This frame keeps a probe card's 400 × 412 board flat while spring pins push it off with 6.8 kN. Millimetres from centre; z from tester's stops.

- Board: back at z 48; M3 screws in 13 columns 30.7 apart, rows y ±79, ±118, ±157, ±196; 3 mm dowels at ±(179, −201).
- Pin blocks midway between rows: 25 × 27 openings; at (±184.2, ±139.5), 25 × 23.
- Backing plate: 144 square, 8 thick, flush under the board; M4 screws from behind at (±52, ±52).
- Board components: 115 × 144 at x ±136, 8 deep; middle 90 open through.
- Cover: M4 screws at (±200, 0), (−108, −202).
- Side faces 413 apart, z 33: latch rollers' 6.35 studs, plain for 9.5 and then 1/4-28 to 15.9, at y ±57, ±123, up to 1,300 N each; M4 grip screws at y ±32.
- Bushes: 22.05 diameter, pressed in, z 24 to 48, y ±221; at +221 a 24 × 2.5 collar, M2 key screw at x −13.2.
- Holder: 13.5 holes at (±120, 214.5), (±107, −219); 5 mm pins (±148, 220.5), sockets (±135, −225); room above z 36.
- Flat within 0.1 over 300; under 14 kg; 100 yearly.

Flatness under 6.8 kN asks for depth, and the mass limit decides the metal. The frame comes to about 4.5 litres, which is 12 kg in aluminium and 35 kg in steel. At 100 a year it is milled from 6061-T6 plate, with a stress relief between roughing and finishing.

The full 48 mm depth is kept wherever no neighbour needs the room. The windows leave 12 mm ribs under the screw rows and 5.7 mm ribs between columns. Their 4.5 mm corner radii let a 9 mm cutter through.

Behind the board's centre 40 mm of metal stays solid. The bays are cut through for only 90 mm of their length, so two 40 mm wide beams still join the rails.

The stud holes have reamed mouths 10 mm deep, so that plain shank and not thread carries the side load. The short end windows leave 1.8 mm of wall beside the outer studs. Tabs are thinned to 10 mm and ears to 24 mm, both from behind.

The part in build123d (millimetres):

```python
"""Stiffener."""

from build123d import *

BOARD_CORNER = 14
COLUMNS, COLUMN_PITCH, FIRST_ROW, ROW_PITCH = range(-6, 7), 30.7, 79, 39
COVER_HOLES = [(-200, 0), (200, 0), (-108, -202)]
BOARD_DOWELS = [(-179, 201), (179, -201)]
DOWEL_D = 3
CLEAR = {1.6: 1.8, 2: 2.4, 2.5: 2.9, 3: 3.4, 4: 4.5}  # clearance hole for each thread
SLIP, DOWEL_GRIP = 0.03, 0.02  # holes are reamed so much over for a pin that slides, and under for an m6 dowel that is pressed in
EDGE_BREAK = 0.3
FRAME_W, FRAME_L, RAIL_L, RAIL_STEP = 413, 410, 350, 7.5
FRAME_T = 48  # under 6.8 kN of spring pins the card stays flat within 0.08 over 300
TAB_T, EAR_T, SIDE_HOLE_DEPTH = 10, 24, 21
RAIL_BLEND = 9
WINDOW, BAY, BAY_X, POCKET_R = (25, 27), (115, 144), 136, 4.5
BAY_OPENING = (BAY[0], 90)  # leaves two beams that run from rail to rail
SHORT_WINDOW = (25, 23)  # for the tester's small utility blocks; leaves a wall beside the outer rollers' studs
EAR_Y, EAR_R, EAR_FLAT, EAR_BLEND = 221, 18, 14, 15
TAB_HOLES, TAB_HOLE_D = [(-120, 214.5), (120, 214.5), (-107, -219), (107, -219)], 13.5
TAB_W, TAB_SHIFT, TAB_END, TAB_R = 55, 9.5, 15.5, 2.5
PIN_SHIFT = (28, 6)
PIN_D = 5
PIN_SEAT_DEPTH = 6
PIN_SEAT_MOUTH = 7.5
BUSH_D = 22
COLLAR_D = 24
COLLAR_T = 2.5
KEY_X = -13.2
KEY_D = 4
ROLLER_YS = (-123, -57, 57, 123)
ROLLER_Z = FRAME_T - 15
STUD_D = 6.35
STUD_SEAT = 10
GRIP_SCREW_Y = 32
SUPPORT_T, SUPPORT_PLAY, SUPPORT_SCREW = 8, 0.5, 52
RING_W = 144
RING_R = 5
SUPPORT_BORE = (8, 30)


def round_square(edge, *along):
    """Places on the four sides of a square."""
    return [p for a in along for p in ((a, edge), (edge, -a), (-a, -edge), (-edge, a))]


def outward(place, dx, dy):
    x, y = place
    return x + (dx if x > 0 else -dx), y + (dy if y > 0 else -dy)


def on_rails(ys, out=0):
    """Places on the right rail's face and then the left one's, with z pointing outward."""
    return [Rot(0, 0, turn) * Location((FRAME_W / 2 + out, y, ROLLER_Z), (0, 90, 0)) for turn in (0, 180) for y in ys]


def contact_place(column, row):
    """Middle of a tester contact field; rows 1 to 3 lie at positive y, -1 to -3 at negative y."""
    return column * COLUMN_PITCH, (FIRST_ROW + (abs(row) - 0.5) * ROW_PITCH) * row / abs(row)


GRID = [(c * COLUMN_PITCH, s * (FIRST_ROW + r * ROW_PITCH)) for r in range(4) for s in (1, -1) for c in COLUMNS]
WINDOWS = [contact_place(c, r) for r in (-3, -2, -1, 1, 2, 3) for c in COLUMNS if (abs(c), abs(r)) != (6, 2)]
SHORT_WINDOWS = [outward(contact_place(c, r), 0, (WINDOW[1] - SHORT_WINDOW[1]) / 2) for r in (-2, 2) for c in (-6, 6)]
TAB_PINS, PIN_SEATS = ([outward(p, *PIN_SHIFT) for p in pair] for pair in (TAB_HOLES[:2], TAB_HOLES[2:]))
EARS, BAYS = [(0, EAR_Y), (0, -EAR_Y)], [(BAY_X, 0), (-BAY_X, 0)]
SUPPORT_SCREWS = round_square(SUPPORT_SCREW, SUPPORT_SCREW)
FRAME_THREADS = [(GRID, 3, 10), (COVER_HOLES, 4, 10), ([(KEY_X, EAR_Y)], 2, 9)]
FRAME_FITS = [(BOARD_DOWELS, DOWEL_D - DOWEL_GRIP, 8), (TAB_PINS, PIN_D - DOWEL_GRIP, TAB_T), (EARS, BUSH_D, EAR_T)]
FRAME_HOLES = [(TAB_HOLES, TAB_HOLE_D, TAB_T), ([(0, EAR_Y)], COLLAR_D + 0.2, COLLAR_T), ([(KEY_X, EAR_Y)], KEY_D, COLLAR_T)]


def stiffener_outline():
    with BuildSketch() as outline:
        Rectangle(FRAME_W - 2 * RAIL_STEP, FRAME_L)
        chamfer(outline.vertices(), BOARD_CORNER)
        for side in (1, -1):
            with Locations((side * (FRAME_W - RAIL_STEP) / 2, 0)):
                Trapezoid(RAIL_L + 2 * RAIL_STEP, RAIL_STEP, 45, rotation=-side * 90)
        fillet([v for v in outline.vertices() if abs(abs(v.Y) - RAIL_L / 2 - RAIL_STEP) < 1], RAIL_BLEND)
        SlotCenterToCenter(2 * EAR_Y, 2 * EAR_R, rotation=90)
        fillet([v for v in outline.vertices() if abs(v.X) < EAR_R + 1 and abs(v.Y) < EAR_Y - 1], EAR_BLEND)
        with Locations((0, EAR_Y + EAR_FLAT + EAR_R)):
            Rectangle(2 * EAR_R, 2 * EAR_R, mode=Mode.SUBTRACT)
        for hole in TAB_HOLES:  # seats on the prober's card holder
            middle = Vector(outward(hole, TAB_SHIFT, 0))
            with Locations(middle):
                Rectangle(TAB_W, 2 * TAB_END)
            fillet(outline.vertices().sort_by_distance(middle)[:4], TAB_R)
    return outline.sketch


outline = stiffener_outline()
with BuildPart() as frame:
    extrude(outline, FRAME_T, dir=(0, 0, 1))
    left, *_, right = frame.edges().filter_by(Axis.Y).group_by(Axis.X)
    chamfer(left + right, EDGE_BREAK)
    for places, thickness in (([outward(hole, TAB_SHIFT, 0) for hole in TAB_HOLES], TAB_T), (EARS, EAR_T)):
        with BuildSketch():  # tabs and ears are thinned from behind
            with Locations(places):
                Rectangle(TAB_W + 6 * TAB_R, 4 * TAB_END)
            Rectangle(FRAME_W, FRAME_L, mode=Mode.SUBTRACT)
        extrude(amount=FRAME_T - thickness, mode=Mode.SUBTRACT)
    with BuildSketch():  # windows for the tester's spring pins and bays for the board's parts
        with Locations(WINDOWS):
            RectangleRounded(*WINDOW, POCKET_R)
        with Locations(SHORT_WINDOWS):
            RectangleRounded(*SHORT_WINDOW, POCKET_R)
        with Locations(BAYS):
            RectangleRounded(*BAY_OPENING, 2 * POCKET_R)
    extrude(amount=FRAME_T, mode=Mode.SUBTRACT)
    with BuildSketch(Plane.XY.offset(FRAME_T)):
        RectangleRounded(RING_W + 2 * SUPPORT_PLAY, RING_W + 2 * SUPPORT_PLAY, RING_R + SUPPORT_PLAY)
        with Locations(BAYS):
            RectangleRounded(*BAY, 2 * POCKET_R)
    extrude(amount=-SUPPORT_T, mode=Mode.SUBTRACT)
    with Locations((0, 0, FRAME_T)):
        for places, d, depth in FRAME_THREADS + FRAME_FITS + FRAME_HOLES:
            with Locations(places):
                Hole(d / 2, depth)
        with Locations(PIN_SEATS):
            CounterSinkHole(PIN_D / 2, PIN_SEAT_MOUTH / 2, PIN_SEAT_DEPTH, 90)
    with Locations([Location((x, y, 0), (180, 0, 0)) for x, y in SUPPORT_SCREWS]):
        CounterBoreHole(CLEAR[4] / 2, SUPPORT_BORE[0] / 2, SUPPORT_BORE[1])
    with Locations(on_rails(ROLLER_YS)):
        CounterBoreHole(STUD_D / 2, (STUD_D + SLIP) / 2, STUD_SEAT, SIDE_HOLE_DEPTH)
    with Locations(on_rails((GRIP_SCREW_Y, -GRIP_SCREW_Y))):
        Hole(4 / 2, SIDE_HOLE_DEPTH)

result = frame.part
```
